The motor of an electric chain hoist needs a data plate of its own, so that a mechanic can identify the motor without opening anything.

- It goes on the side of the motor case, a finned aluminium extrusion 250 mm long. The fins run lengthwise.
- Fins and air passages are each 8 mm wide, and the passages are 8 to 9 mm deep. The plate is centred on one fin.
- The fins' tips are almost level there: across 30 mm they fall away by no more than 0.5 mm.
- The chosen fin may be drilled up to 6 mm deep.
- Cooling air must still flow along the passages underneath.
- The case gets warm, vibrates, and is hosed down and exposed to oil mist.
- Yearly number: 3,000.

The difficulty is the seat: the plate has one fin 8 mm wide under its middle and open air passages on both sides.

So I don't rely on glue. Two grooved drive studs of 2.5 mm go through holes of 2.6 mm into the middle fin. The holes lie on the plate's centre line, 86 mm apart and 4 mm from its ends.

The height is 26 mm. From the outer edge of one passage to that of the other is 8 + 8 + 8 = 24 mm, so the plate reaches 1 mm over the fin on each side. Its long edges are backed there and can't be pushed into the passages. The plate only roofs the passages, so air still flows beneath it.

It is 94 mm long, with corners of R2, in aluminium 5052-H32 of 0.5 mm. The plate is laser-cut, which needs no tool at this number, then brushed and anodised against water and oil.

A blank plate would identify nothing. So I have the motor's data laser-marked dark into the anodised face before the plate is fitted, where hosing and oil don't take them off: maker, type and serial number, 400 V three-phase at 50 Hz, 3.5 and 1.15 kW, 4 and 12 poles, and 8.4 A and 1400 rpm at the fast speed. Between the studs' heads 80 x 24 mm are free for this, enough for letters 2 mm high.

The part in FreeCAD (millimetres):

```python
"""Motor plate."""

import FreeCAD as App
import Part
from FreeCAD import Vector

PLATE_T = 0.5
MOTOR_PLATE_L = 94
MOTOR_PLATE_H = 26
PLATE_RIVETS, PLATE_RIVET_D = [(s * (MOTOR_PLATE_L / 2 - 4), 0) for s in (-1, 1)], 2.5


plate = Part.makeBox(MOTOR_PLATE_L, MOTOR_PLATE_H, PLATE_T,
                     Vector(-MOTOR_PLATE_L / 2, -MOTOR_PLATE_H / 2, 0))
corners = [e for e in plate.Edges if e.BoundBox.ZLength > PLATE_T / 2]
plate = plate.makeFillet(2, corners)

for x, y in PLATE_RIVETS:
    plate = plate.cut(Part.makeCylinder((PLATE_RIVET_D + 0.1) / 2, PLATE_T, Vector(x, y, 0)))

# The motor's data are laser-marked into the anodised outer face, at z = PLATE_T
result = plate
Part.show(result)
```
